The moving electrode of a vacuum capacitor hangs on a shaft inside a bellows, and needs a long, accurate guide. The datum is the outer face of the end plate; up is outward.

- The plate has a 49 mm hole, is 7.5 mm thick there, and has three M3 threads on a 56 mm circle.
- The shaft is 27.94 mm across and slides 36 mm.
- The bellows hangs below the plate, 50 mm in bore, and must be kept from buckling sideways. Its lower end ring rises to -102.5 mm.
- A 4.03 mm key pin points inward at -4.5 mm and takes 157 N.
- A nut flange, 46 mm across, stops at +4 mm with up to 3 kN. A circlip on the shaft, 37 mm over its lugs, must be caught at -0.5 mm.
- A cover with a 66 mm bore, 4.5 mm deep, centres on this part.
- The bellows must breathe. Oil lubrication, 130 °C, and a 450 °C bake in place.
- 1,000 a year.

Bronze runs well against a plated shaft with little oil. The tube is bought annealed, so the bake has no locked-in stress to release and the bore stays true. It is turned, drilled, slotted and honed to 28 mm.

It reaches 102 mm below the plate's outer face, 0.5 mm short of the rising end ring, which gives the shaft the longest bearing there is room for. The outside is 48.94 mm. That fits the plate's hole and leaves the folds only 0.53 mm a side to move in. A 3 mm radius on the nose lets it pass them during assembly.

The flange is 65.94 mm across and 4 mm thick. It centres the cover and takes the nut's stop on 338 mm², about 9 MPa at 3 kN. A well in it, 41 mm across, takes the oil, and its floor at -0.5 mm catches the circlip. The bellows breathes through two 2.5 mm holes. An upright hole in the well's floor would drain the oil into the bellows, so it stands outside the well, 22.5 mm from the axis, and runs from the flange's top face down to the cross hole at -10 mm. This leaves 0.75 mm of wall beside the well and 0.72 mm on the hole's outer side. At its stop the nut's flange covers three quarters of the hole and would leave a gap only 0.75 mm wide, so a slot 2 mm wide and 2.5 mm deep runs from the hole to the flange's rim. Its 5 mm² matches the hole's 4.9 mm² and lets the air out past the nut.

The shaft's keyway also passes the well's floor, and leads down to a breathing hole in the shaft. Below that hole the keyway holds about 0.18 ml; any more would run into the shaft. The oil fill is therefore 0.15 ml, enough for a film of 0.017 mm over the whole bore. As the shaft slides out, the keyway lifts some of it back into the well. The plate's hole shuts the key pin in.

The part in FreeCAD (millimetres):

```python
"""Guide tube. Its flange lies on the upper plate at z = 0; the rounded nose passes the bellows' folds."""

from math import cos, radians, sin
import FreeCAD as App
import Part
from FreeCAD import Vector

PLAY = 0.06
EDGE = 0.5
BELLOWS_BORE = 50
GUIDE_BORE, GUIDE_D, GUIDE_L, NOSE_R = 28, BELLOWS_BORE - 1, 102, 3
HEAD_D, HEAD_H, GUIDE_PCD, GUIDE_AT = 66, 4, 56, 30  # its flange also centres the dome
OIL_WELL_D, OIL_WELL_H = 41, 4.5
PIN_D = 4
PIN_Z = -4.5
VENT_D = 2.5
VENT_R = 22.5  # outside the oil well, which would drain through it
VENT_SLOT_W = 2  # lets the air out past the nut's flange at its stop
GUIDE_VENT_Z = -10
NUT_M = 3
DOME_D = 71
SCREWS = 3
CLEARANCE = {3: 3.4, 4: 4.5}


def polar(r, angle):
    return r * cos(radians(angle)), r * sin(radians(angle))


def bolt_circle(d, start, count=SCREWS):
    return [polar(d / 2, start + 360 * i / count) for i in range(count)]


GUIDE_HOLES = bolt_circle(GUIDE_PCD, GUIDE_AT)


def radial_hole(d, z, start=0, way=1):
    """A hole from the radius start out along +x, or along -x."""
    return Part.makeCylinder(d / 2, DOME_D, Vector(way * start, 0, z), Vector(way, 0, 0))


bore_r = GUIDE_BORE / 2
guide_r = (GUIDE_D - PLAY) / 2
head_r = (HEAD_D - PLAY) / 2
well_r = OIL_WELL_D / 2
well_z = HEAD_H - OIL_WELL_H

# Half section, from the top of the nose's rounding round to its foot
points = [
    Vector(guide_r, 0, NOSE_R - GUIDE_L),
    Vector(guide_r, 0, 0),
    Vector(head_r, 0, 0),
    Vector(head_r, 0, HEAD_H - EDGE),
    Vector(head_r - EDGE, 0, HEAD_H),
    Vector(well_r, 0, HEAD_H),
    Vector(well_r, 0, well_z),
    Vector(bore_r, 0, well_z),
    Vector(bore_r, 0, EDGE - GUIDE_L),
    Vector(bore_r + EDGE, 0, -GUIDE_L),
    Vector(guide_r - NOSE_R, 0, -GUIDE_L),
]
x, z = polar(NOSE_R, -45)
nose = Part.Arc(points[-1], Vector(guide_r - NOSE_R + x, 0, NOSE_R - GUIDE_L + z), points[0]).toShape()
half = Part.Face(Part.Wire(Part.makePolygon(points).Edges + [nose]))
piece = half.revolve(Vector(0, 0, 0), Vector(0, 0, 1), 360)

piece = piece.cut(radial_hole(PIN_D, PIN_Z))
piece = piece.cut(radial_hole(VENT_D, GUIDE_VENT_Z, VENT_R, -1))
piece = piece.cut(Part.makeCylinder(VENT_D / 2, DOME_D, Vector(-VENT_R, 0, GUIDE_VENT_Z - VENT_D)))
slot_at = Vector(-VENT_R - DOME_D, -VENT_SLOT_W / 2, HEAD_H - VENT_D)
piece = piece.cut(Part.makeBox(DOME_D, VENT_SLOT_W, DOME_D, slot_at))
for x, y in GUIDE_HOLES:
    piece = piece.cut(Part.makeCylinder(CLEARANCE[NUT_M] / 2, HEAD_H + 2, Vector(x, y, -1)))

result = piece
Part.show(result)
```
